Upper shell of a small steering servo: it closes the gear room, carries the output shaft's upper bearing and mounts the servo. Datum: centre of the joint face below, z up, mm.

- Case below: 40.8 × 20.2. Clamp the deck that lies in it, and locate its 1.2 high rim, which is notched R1.98 round the screws at −x, the same but 0.2 further in at +x, and 0.86 wide at x −5, from y ±7.52 outwards. Four 2 mm thread-forming screws rise at (±18.2, ±7.9) to z 5.1.
- Mounting face z 2.65; 4.5 holes on 48.5 × 10, open outwards by 3.
- Bearing 10 × 2.5 at x −10.6, lower face z 8.0, side load 199 N; its 6 mm shaft passes out.
- Pin bushes, 3.64 across and 1.8 long, at x 0.4 and 10.0, from z 8.2 up; their 2 mm pins reach z 10.6 and 9.9.
- Wheels to clear: 17.3 across on the shaft, z 2.7 to 5.9; 16 at x 10.0, z 1.3 to 2.5; 14.8 at x 0.4, z 6.0 to 7.8.
- Stop the shaft's lug (2.4 wide, radius 6.4, z 5.7 to 7.4) 90° each side of −x, against 138 N.
- Nothing above z 11.6. A label, 16 × 12.4 × 0.1, lies flush in the top, centred at x 1.7.
- 50,000 a year.

Ears, bearing seat, bush seats, screw bosses and stops all belong to one shell, and at 50,000 a year a mould makes them together. PA6-GF30 is strong enough for the bearing: 199 N on 10 × 2.5 mm is 8 MPa.

The mould parts along the top of the ears, with 0.6° of draft. Side walls are 0.9 mm. The bearing seat is 9.96 mm for a light press, in a boss of 12.4 mm that leaves 1.2 mm round it. A shallow 8.8 mm recess above keeps the roof off the turning inner ring, and the shaft passes through a 6.3 mm hole.

The stop blocks have faces 1.2 mm past the shaft's axis, half the lug's width, so they meet it at 90°. They are cored to 1.6 mm walls to avoid thick lumps that sink. The ears are 2.2 mm thick, each with a fin 1.6 mm high along its middle. The fin starts 1.9 mm out from the end wall, so it does not stiffen the root, where the ear bends most. The plate carries that alone: the horn's side pull of 88 N, 12.95 mm above the mounting face, puts up to 57 N on each mounting screw, 3.85 mm out from the wall, which makes 29 MPa in half an ear, 9.5 × 2.2 mm. PA6-GF30 bears that. Screw pilots are 1.6 mm and run 0.6 mm past the screw tips.

The part in CadQuery (millimetres):

```python
"""Top cover. Heights count from the underside of the servo's bottom cover, so the joint face lies at z = 13.8."""

import math
import cadquery as cq

LENGTH, WIDTH, HEIGHT = 40.8, 20.2, 25.4
CORNER_R = 1.2
Z_HIGH_SEAM = 13.8
WALL = 0.9
DRAFT = 0.6
ROOT_R = 0.3  # where walls and ears rise from a moulded face
LEAD_IN, SHORT_LEAD_IN = 0.3, 0.15  # the short one where a wall or seat has no room for more
EDGE = 0.1  # broken edges and small gaps
SCREW_X, SCREW_Y = 18.2, 7.9
SCREW_PILOT_D = 1.6
SCREW_PILOT_DEPTH = 5.7
SCREWS = [(sx * SCREW_X, sy * SCREW_Y) for sx in (-1, 1) for sy in (-1, 1)]
STAGE_2 = (0.3, 12, 52, 0.4)  # gear 1 to gear 2
STAGE_3 = (0.3, 16, 48, 0.4)  # gear 2 to gear 3
STAGE_4 = (0.4, 13, 42, 0.45)  # gear 3 to the output
X_OUTPUT = -10.6
X_MIDDLE = X_OUTPUT + STAGE_4[0] * (STAGE_4[1] + STAGE_4[2]) / 2
X_END = X_MIDDLE + STAGE_2[0] * (STAGE_2[1] + STAGE_2[2]) / 2  # axis of gear 2
FACE_1, FACE_2, FACE_3, FACE_4 = 0.8, 1.0, 1.6, 3.0  # widths of the wheels
END_PLAY, WHEEL_GAP = 0.15, 0.35
HUB_PROUD = 0.2  # the upper thrust faces stand above the third wheel
BUSH_D = 3.6
BUSH_FLANGE = 0.2
COVER_BUSH_SHANK = 1.8
Z_WHEEL_1 = Z_HIGH_SEAM + BUSH_FLANGE
Z_WHEEL_2 = Z_WHEEL_1 + FACE_1 + WHEEL_GAP
Z_PINION_3 = Z_WHEEL_2 + FACE_2 + WHEEL_GAP
Z_WHEEL_4 = Z_PINION_3
Z_WHEEL_3 = Z_WHEEL_4 + FACE_4 + WHEEL_GAP
Z_GEARS_TOP = Z_WHEEL_3 + FACE_3 + HUB_PROUD
MIDDLE_PIN_LENGTH = 11.8
END_PIN_LENGTH = 7.8
PUSH_D = 2  # the pins' reamed seats in the brass bushes
PLASTIC_PRESS = 0.04  # interference of bushes and bearings in moulded parts, and of the deck in the cover
BEARING_D = 10
BEARING_WIDTH = 2.5
Z_UPPER_BEARING = 21.8
RING_RELIEF, RING_STEP = 0.2, 0.6  # a shoulder touches one ring only
LUG_SIZE = (2.2, 2.4, 1.7)
EAR_SPAN, EAR_WIDTH, Z_EAR, EAR_THICK, EAR_CORNER_R = 54.5, 19, 16.45, 2.2, 0.8
Z_EAR_TOP = Z_EAR + EAR_THICK
MOUNT_X, MOUNT_Y, MOUNT_D, MOUNT_MOUTH = 48.5, 10, 4.5, 3  # the standard servo mounting pattern
FIN_WIDTH, FIN_HEIGHT, FIN_START, FIN_KNEE, FIN_TIP = 1.5, 1.6, 22.3, 25.2, 0.5
PLINTH_OUT, PLINTH_HEIGHT = 0.5, 0.4
BOW_R = 36  # the end walls above the ears
Z_ROOF = 25.1
FRONT_SLOPE = (16.1, 21.1)  # x where it leaves the roof, height where it meets the end wall
REAR_SLOPE = (15.6, 22.4)
SHOULDER_BEVEL = ((10.8, 8.5, Z_ROOF), (14.6, 6.5, Z_ROOF), (19.5, 9.6, 22.3))  # three points of the facet outside each rear shoulder
RAMP_SLOPE, RAMP_WIDTH, RAMP_BANK = (10.7, 21.9), 9.6, 40
CREASE_R, EDGE_R = 2.0, 1.8
PAD_X, PAD_WIDTH, PAD_R, COLLAR_D = (-7.3, 10.4), 13.8, 1.4, 9.2
LABEL_MARGIN, LABEL_THICK = 0.6, 0.1
LABEL_X = (-6.4, PAD_X[1] - LABEL_MARGIN)
PIP_D, PIP_HEIGHT, PIP_PITCH = 1.3, 0.2, (3.6, 12)
SHAFT_HOLE_D = 6.3
SCREW_BOSS_R, BEARING_BOSS_D, PIN_BOSS_D = 2, 12.4, 5.6
STOP_LENGTH, STOP_WALL, STOP_CORE, STOP_Y, Z_STOP = 4.4, 1.6, 1.8, 5.2, Z_WHEEL_3 + EDGE
RIB_X, RIB_Y, RIB_THICK = -5, 7.5, 0.9  # two ribs that hold the deck down and place it lengthwise
PIN_ROOM = 0.2  # over the tips of the gear pins
Z_PIN_BOSS = Z_GEARS_TOP + END_PLAY + BUSH_FLANGE
DECK_THICK = 1.2
Z_DECK = Z_HIGH_SEAM - DECK_THICK
MOTOR_PINION_LENGTH = 1.6
Z_MOTOR_PINION = Z_WHEEL_1 + FACE_1 + END_PLAY - MOTOR_PINION_LENGTH
Z_BRIDGE_CEILING = Z_MOTOR_PINION + MOTOR_PINION_LENGTH + 0.25
Z_END_PIN = Z_BRIDGE_CEILING + 0.7


def tip_d(stage):
    """Tip diameter of a stage's wheel."""
    module, _, teeth, shift = stage
    return module * (teeth + 2 - 2 * shift)


def level(z, x=0):
    return cq.Workplane("XY", origin=(x, 0, z))


def rounded_rect(length, width, radius):
    return cq.Sketch().rect(length, width).vertices().fillet(radius)


def bore(radius, depth, widening):
    """A round hole upwards from the origin, with a conical lead-in."""
    return (
        cq.Workplane("XZ")
        .polyline([(0, 0), (radius + widening, 0), (radius, LEAD_IN), (radius, depth), (0, depth)])
        .close()
        .revolve(360, (0, 0), (0, 1))
    )


def corner_blocks(radius, z, height):
    """The four corners of the case, each rounded about its screw."""
    return (
        level(z)
        .rarray(2 * (SCREW_X - radius) + 8, 2 * (SCREW_Y - radius) + 8, 2, 2)
        .placeSketch(rounded_rect(8, 8, radius))
        .extrude(height, taper=-DRAFT)
    )


def bowed_plan(inset, z=0, width=WIDTH):
    """The top cover's plan above the ears: straight sides and bowed ends."""
    y, radius = width / 2 - inset, BOW_R - inset
    apex = LENGTH / 2 - inset
    x = apex - radius + math.sqrt(radius**2 - y**2)
    return (
        level(z)
        .moveTo(x, -y)
        .threePointArc((apex, 0), (x, y))
        .lineTo(-x, y)
        .threePointArc((-apex, 0), (-x, -y))
        .close()
    )


def cover_ribs(z, height):
    """The rib inside each side wall of the top cover."""
    reach = WIDTH / 2 - RIB_Y
    return (
        level(z)
        .pushPoints([(RIB_X, -WIDTH / 2), (RIB_X, WIDTH / 2)])
        .placeSketch(rounded_rect(RIB_THICK, 2 * reach, ROOT_R))
        .extrude(height, taper=-DRAFT)
    )


def hump(inset, z, rear_slope):
    """The top cover's crown from height z up, with its two conical slopes; with an inset, the room under it."""
    crown = bowed_plan(inset, z).extrude(Z_ROOF - inset - z, taper=DRAFT)
    for side, (x_roof, z_wall) in ((-1, FRONT_SLOPE), (1, rear_slope)):
        run, rise = LENGTH / 2 - x_roof, Z_ROOF - z_wall
        drop = inset * math.hypot(run, rise) / run
        centre = side * (LENGTH / 2 - BOW_R)
        slope = (
            cq.Workplane("XZ")
            .polyline([
                (side * (x_roof - run), Z_ROOF + rise - drop),
                (side * (x_roof + 2 * run), Z_ROOF - 2 * rise - drop),
                (side * (x_roof + 2 * run), Z_ROOF + rise),
            ])
            .close()
            .revolve(360, (centre, 0), (centre, 1))
        )
        crown = crown.cut(slope)
    crown = (
        crown.edges()
        .filter(lambda e: e.BoundingBox().ylen > WIDTH / 2 and e.Center().z > z + 1)
        .fillet(CREASE_R - inset)
    )
    return (
        crown.edges()
        .filter(lambda e: e.BoundingBox().ylen < 1 and abs(e.Center().y) > WIDTH / 3 and e.Center().z > z + 0.1)
        .fillet(EDGE_R - inset)
    )


def end_stops():
    """The output gear's lug meets these cored blocks a quarter turn each side of neutral."""
    x, height = X_OUTPUT + (LUG_SIZE[1] + STOP_LENGTH) / 2, HEIGHT - Z_STOP
    y_outer = WIDTH / 2 + STOP_WALL
    blocks = (
        level(Z_STOP, x)
        .rarray(1, y_outer + STOP_Y, 1, 2)
        .rect(STOP_LENGTH, y_outer - STOP_Y)
        .extrude(height, taper=-DRAFT)
    )
    cores = (
        level(Z_STOP, x)
        .rarray(1, 2 * (STOP_Y + STOP_WALL) + STOP_CORE, 1, 2)
        .placeSketch(rounded_rect(STOP_LENGTH - 2 * STOP_WALL, STOP_CORE, 0.5))
        .extrude(height, taper=DRAFT)
    )
    wheel_room = level(Z_STOP, X_MIDDLE).circle(tip_d(STAGE_3) / 2 + WHEEL_GAP).extrude(height, taper=DRAFT)
    return blocks.cut(cores).cut(wheel_room)


def gear_room():
    """The hollow of the top cover, round its bosses and end stops."""
    room = hump(WALL, Z_HIGH_SEAM, RAMP_SLOPE)
    room = room.cut(corner_blocks(SCREW_BOSS_R, Z_HIGH_SEAM, HEIGHT - Z_HIGH_SEAM))
    room = room.cut(cover_ribs(Z_HIGH_SEAM, HEIGHT - Z_HIGH_SEAM))
    for x, z, diameter in (
        (X_OUTPUT, Z_UPPER_BEARING, BEARING_BOSS_D),
        (X_MIDDLE, Z_PIN_BOSS, PIN_BOSS_D),
        (X_END, Z_PIN_BOSS, PIN_BOSS_D),
    ):
        room = room.cut(level(z, x).circle(diameter / 2).extrude(HEIGHT - z, taper=-DRAFT))
    return room.cut(end_stops())


def make_top_cover():
    # Skirt and crown
    cover = (
        cq.Workplane(cq.Plane((0, 0, Z_EAR_TOP), (1, 0, 0), (0, 0, -1)))
        .placeSketch(rounded_rect(LENGTH, WIDTH, CORNER_R))
        .extrude(Z_EAR_TOP - Z_HIGH_SEAM, taper=DRAFT)
        .union(hump(0, Z_EAR_TOP, REAR_SLOPE))
    )
    # Ears with their open holes, plinth and fins
    ears = (
        level(Z_EAR)
        .placeSketch(rounded_rect(EAR_SPAN, EAR_WIDTH, EAR_CORNER_R))
        .extrude(EAR_THICK)
        .rarray(MOUNT_X, MOUNT_Y, 2, 2)
        .circle(MOUNT_D / 2)
        .cutBlind(EAR_THICK)
        .rarray(EAR_SPAN, MOUNT_Y, 2, 2)
        .rect(EAR_SPAN - MOUNT_X, MOUNT_MOUTH)
        .cutBlind(EAR_THICK)
    )
    cover = (
        cover.union(ears)
        .edges("|Y")
        .filter(lambda e: abs(e.Center().z - Z_EAR) < 0.005 and abs(e.Center().x) < LENGTH / 2)
        .fillet(ROOT_R)
    )
    cover = cover.union(bowed_plan(-PLINTH_OUT, Z_EAR_TOP, EAR_WIDTH - 4 * PLINTH_OUT).extrude(PLINTH_HEIGHT))
    fin = (
        cq.Workplane("XZ", origin=(0, 0, Z_EAR_TOP))
        .polyline([
            (FIN_START, 0),
            (EAR_SPAN / 2, 0),
            (EAR_SPAN / 2, FIN_TIP),
            (FIN_KNEE, FIN_HEIGHT),
            (FIN_START + FIN_TIP, FIN_HEIGHT),
        ])
        .close()
        .extrude(FIN_WIDTH / 2, both=True)
    )
    cover = cover.union(fin).union(fin.mirror("YZ"))
    # Ramp between the rear shoulders
    lean = math.atan2(Z_ROOF - RAMP_SLOPE[1], LENGTH / 2 - RAMP_SLOPE[0])
    bank = 2 * math.tan(math.radians(RAMP_BANK))
    ramp = (
        cq.Workplane(cq.Plane((RAMP_SLOPE[0], 0, Z_ROOF), (0, 1, 0), (math.cos(lean), 0, -math.sin(lean))))
        .polyline([
            (-RAMP_WIDTH / 2, 0),
            (RAMP_WIDTH / 2, 0),
            (RAMP_WIDTH / 2 + bank, 2),
            (-RAMP_WIDTH / 2 - bank, 2),
        ])
        .close()
        .extrude(LENGTH * 0.3, both=True)
    )
    cover = cover.cut(ramp)
    for side in (-1, 1):
        a, b, c = (cq.Vector(x, side * y, z) for x, y, z in SHOULDER_BEVEL)
        facet = cq.Plane(a, b - a, (b - a).cross(c - a) * side)
        cover = cover.cut(cq.Workplane(facet).rect(2 * LENGTH, 2 * LENGTH).extrude(HEIGHT))
    # Raised pad round label and spline, and the pips beside it
    pad = (
        level(Z_ROOF, sum(PAD_X) / 2)
        .placeSketch(rounded_rect(PAD_X[1] - PAD_X[0], PAD_WIDTH, PAD_R))
        .extrude(HEIGHT - Z_ROOF)
    )
    collar = level(Z_ROOF, X_OUTPUT / 2).slot2D(-X_OUTPUT + COLLAR_D, COLLAR_D).extrude(HEIGHT - Z_ROOF)
    label = (
        level(HEIGHT - LABEL_THICK, sum(LABEL_X) / 2)
        .placeSketch(rounded_rect(LABEL_X[1] - LABEL_X[0], PAD_WIDTH - 2 * LABEL_MARGIN, PAD_R - LABEL_MARGIN))
        .extrude(LABEL_THICK)
    )
    pips = level(Z_ROOF, X_OUTPUT).rarray(*PIP_PITCH, 2, 2).circle(PIP_D / 2).extrude(PIP_HEIGHT, taper=45)
    cover = cover.union(pad.union(collar)).cut(label).union(pips)
    # Inside: room, bearing seat, bush seats and screw holes
    cover = cover.cut(gear_room())
    seat = (BEARING_D - PLASTIC_PRESS) / 2
    bearing = level(Z_UPPER_BEARING, X_OUTPUT)
    cover = (
        cover.cut(bore(seat, BEARING_WIDTH, LEAD_IN).translate((X_OUTPUT, 0, Z_UPPER_BEARING)))
        .cut(bearing.circle(BEARING_D / 2 - RING_STEP).extrude(BEARING_WIDTH + RING_RELIEF))
        .cut(level(Z_UPPER_BEARING, X_OUTPUT).circle(SHAFT_HOLE_D / 2).extrude(HEIGHT - Z_UPPER_BEARING))
    )
    for x, z_tip in ((X_MIDDLE, Z_DECK + MIDDLE_PIN_LENGTH), (X_END, Z_END_PIN + END_PIN_LENGTH)):
        cover = cover.cut(bore(BUSH_D / 2, COVER_BUSH_SHANK + EDGE, SHORT_LEAD_IN).translate((x, 0, Z_PIN_BOSS)))
        cover = cover.cut(level(Z_PIN_BOSS, x).circle(PUSH_D / 2 + EDGE).extrude(z_tip + PIN_ROOM - Z_PIN_BOSS))
    for x, y in SCREWS:
        cover = cover.cut(bore(SCREW_PILOT_D / 2, SCREW_PILOT_DEPTH, LEAD_IN).translate((x, y, Z_HIGH_SEAM)))
    return cover


result = make_top_cover()
```
